The spinning bell of a drone motor hangs on this part, and the propeller's hub is centred by it. Datum: the bell's flat top, z up.

- The bell has a 15 mm bore, from z = 0 to -16.
- Under it, two bearings of 15 mm bore lie from -16 to -25 and from -44 to -53, with a spacer between.
- A washer 3 mm thick lies under the lower bearing. It must clamp bell, bearing rings and spacer together.
- The hub sits on the bell's top with a 20 mm bore, 15 mm high.
- Lift: 343 N upward from the bell. Drive torque passes from bell to hub directly.
- Up to 3,200 rpm, outdoors, in damp air.
- The motor must come apart with hand tools.
- 400 pieces a year.

Since no drive torque passes through it, the shaft only has to locate and hold. Stainless 303 turns well and resists the damp. Journal, shoulder and thread are cut in one chucking, so they run true to each other.

The journal is 14.99 mm, a close sliding fit in bell and bearings. It ends at z = -52.4, 0.6 mm short of the washer. A screw in the M6 thread, 15 mm deep, therefore clamps the bearing rings and doesn't bottom on the shaft.

At the top a head 19.96 mm across and 4 mm high bears on the bell and pulls the stack together. The same head centres the hub's 20 mm bore, so propeller and bell share one axis. The lift alone puts 343 N / 20 mm² = 17 MPa in the screw's thread. Chamfers at both ends lead the parts on.

The motor must come apart with hand tools. The screw is set with thread locker, and once its clamping force is gone, the shaft turns with it unless something holds it; a plain round head would give no tool a hold. The head therefore has two flats, 17 mm across and over its full height, for a spanner once the hub is off; the arcs between them still centre the hub.

The part in CadQuery (millimetres):

```python
"""Rotor shaft. Its head holds the bell down and centres the propeller's hub. The bell's flat top is z = 81 here, not 0."""

import cadquery as cq

PITCH = {3: 0.5, 4: 0.7, 5: 0.8, 6: 1.0, 8: 1.25, 10: 1.5, 12: 1.0}  # M12 is a fine thread here
BEARING_BORE = 15
BEARING_ZS = (28, 56)
BELL_TOP = 81
SHAFT_HEAD = 20
SHAFT_HEAD_H = 4
SHAFT_FLATS = 17  # across the head, for a spanner
SHAFT_THREAD = 15
SHAFT_END = BEARING_ZS[0] + 0.6  # short of the washer, so that the screw clamps the inner rings


def tapped(at, d, depth):
    """A blind thread, with three pitches of core hole under it."""
    thread = cq.Workplane("XY", origin=at).circle(d / 2).extrude(depth)
    core = cq.Workplane("XY", origin=at).circle((d - PITCH[d]) / 2).extrude(depth + 3 * PITCH[d])
    return thread.union(core)


SHAFT_R = BEARING_BORE / 2 - 0.005
SHAFT_PROFILE = [(0, SHAFT_END), (SHAFT_R - 0.5, SHAFT_END), (SHAFT_R, SHAFT_END + 0.5), (SHAFT_R, BELL_TOP), (SHAFT_HEAD / 2 - 0.02, BELL_TOP),
                 (SHAFT_HEAD / 2 - 0.02, BELL_TOP + SHAFT_HEAD_H - 0.5), (SHAFT_HEAD / 2 - 0.52, BELL_TOP + SHAFT_HEAD_H), (0, BELL_TOP + SHAFT_HEAD_H)]

# the flats; the journal is narrower and stays whole
flats = (
    cq.Workplane("XY", origin=(0, 0, BELL_TOP))
    .pushPoints([(s * (SHAFT_FLATS + SHAFT_HEAD) / 2, 0) for s in (-1, 1)])
    .box(SHAFT_HEAD, SHAFT_HEAD, SHAFT_HEAD)
)

shaft = (
    cq.Workplane("XZ")
    .polyline(SHAFT_PROFILE)
    .close()
    .revolve(360, (0, 0), (0, 1))
    .cut(tapped((0, 0, SHAFT_END), 6, SHAFT_THREAD))
    .cut(flats)
)

result = shaft
```
